- Closes nine air ports in a flat plate when a valve flap comes down on them.
- Datum: the middle port. The ports are 48 mm across, in a 3 x 3 grid of 66 mm pitch.
- Between and round them stand sixteen suction cup nipples, flush with the plate, at ±33 and ±99 mm both ways. Their 6 mm bores must stay open with the valve shut.
- The flap is a flat metal plate with a 16 mm eye of its own over each nipple; a screw with a 14 mm washer comes through its middle.
- Three 10 mm hexagon posts guide the flap in 12.5 mm holes, 120 mm from the datum at 90°, 210° and 330°.
- Closed, the flap stops about 3.5 mm above the plate. Its cylinder pushes with 750 N.
- 100 mbar of suction above the plate lifts the flap; the air is dry and dusty.
- One per gripper, 30 a year.

One sheet does the work of nine rings, and can't be glued on out of pitch. It is closed-cell foam, cut by laser, 5 mm thick; in the 3.5 mm gap it is squeezed by 1.5 mm.

The square is 194 mm wide. That leaves 7 mm of seal outside the outer ports, and 1.15 mm to a post's corner on each side between the two lower posts. The flap has about 0.5 mm of play on the posts, so the foam stays clear of them. A square of 196 mm would have 8 mm outside the ports, but only 0.15 mm to each post, and could rub. Sixteen 16 mm eyes keep the cups open to the suction; those at ±99 mm come out as notches in the edge. Between an eye and the nearest port 14.7 mm of foam remain. A 20 mm hole in the middle clears the washer.

Suction on the ports takes 163 N from the cylinder's push. The other 590 N lie on about 20,000 mm² of foam, or 30 kPa, so a soft grade is needed. Whether it reaches the full squeeze is to be tested.

The part in build123d (millimetres):

```python
"""Flap seal."""

from build123d import *

CUP_PITCH = 66
DISC_SEAL_T = 5
FLAP_W = 194  # clears the two lower posts, with the flap's play on them
FLAP_EYE = 16


def flap_outline(middle):
    """It covers the nine ports, and leaves the sixteen cups round them open to the suction above the plate."""
    with BuildSketch() as outline:
        Rectangle(FLAP_W, FLAP_W)
        with GridLocations(CUP_PITCH, CUP_PITCH, 4, 4):
            Circle(FLAP_EYE / 2, mode=Mode.SUBTRACT)
        Circle(middle / 2, mode=Mode.SUBTRACT)
    return outline.sketch


with BuildPart() as seal:
    extrude(flap_outline(20), DISC_SEAL_T)

result = seal.part
```
